The feed column of a cow stall hangs on horizontal cross tubes between two uprights. Please design the joint between them.

Upright and cross tube are both 42.4 mm steel pipe. Their axes meet at right angles, and the cross tube ends 13 mm short of the upright's near side. One half of the joint stays on that end; the other is loose, on the far side of the upright. Both halves must be the same piece, and 3,200 are needed a year.

The two upper joints carry the column and a leaning cow between them, 670 N each, down along the upright. Fitters close the joint on the farm with spanners and must be able to undo it years later. The joint stands in wet barn air that carries ammonia.

Each half is a channel of 5 mm S235, laser-cut and folded: 92 mm long and 60 mm wide. Its flanges are notched to the upright's radius. The notches begin 13 mm from the back, where the tube's surface lies, and run 13 mm deep, so the halves centre themselves.

Two M8 bolts, 66 mm apart, pass either side of the upright. At 10 N m each pulls 10 / (0.2 × 0.008) = 6.25 kN. With friction of 0.15 on two sides, the joint holds 0.15 × 2 × 12.5 = 3.75 kN against 0.67.

The flanges are needed for bending. A flat 5 mm plate pulled over the tube would see 6250 × 33 / 250 = 825 MPa. One half is welded to the cross tube and galvanised with it, so a 12 mm hole in the middle drains the zinc.

The part in OpenSCAD (millimetres):

```openscad
// Upright saddle, one half of the joint.
//
// The origin lies amid the outer face of its back, where the cross tube ends; Z points to the upright, which runs along Y.

$fn = 96;

SIDES = [-1, 1];
CLEAR_8 = 9;  // clearance hole for M8
RAIL_D = 42.4;
SADDLE_T = 5;  // every fold has an inside radius of one thickness
SADDLE_L = 92;
SADDLE_H = 60;
SADDLE_NOTCH = 13;
SADDLE_BOLT = 33;
UPRIGHT_RISE = 13;

eps = 0.01;

tube_d = RAIL_D;
rise = UPRIGHT_RISE;

// A channel section up to top, with bottom corners of radius r about the fold axes.
module channel(r, top) {
    axis_y = SADDLE_H / 2 - 2 * SADDLE_T;
    axis_z = 2 * SADDLE_T;
    hull() {
        for (side = SIDES)
            translate([side * axis_y, axis_z])
                circle(r);
        translate([-axis_y - r, axis_z])
            square([2 * (axis_y + r), top - axis_z]);
    }
}

module folded_sheet() {
    rotate([90, 0, 90])
        linear_extrude(SADDLE_L, center = true)
            difference() {
                channel(2 * SADDLE_T, rise + SADDLE_NOTCH);
                channel(SADDLE_T, rise + SADDLE_NOTCH + eps);
            }
}

module back_hole(x, d) {
    translate([x, 0, -eps])
        cylinder(d = d, h = SADDLE_T + 2 * eps);
}

difference() {
    folded_sheet();

    back_hole(0, 12);  // zinc drain
    for (side = SIDES)
        back_hole(side * SADDLE_BOLT, CLEAR_8);

    // seat of the upright
    translate([0, 0, tube_d / 2 + rise])
        rotate([90, 0, 0])
            cylinder(d = tube_d, h = 2 * SADDLE_H, center = true, $fn = 192);
}
```
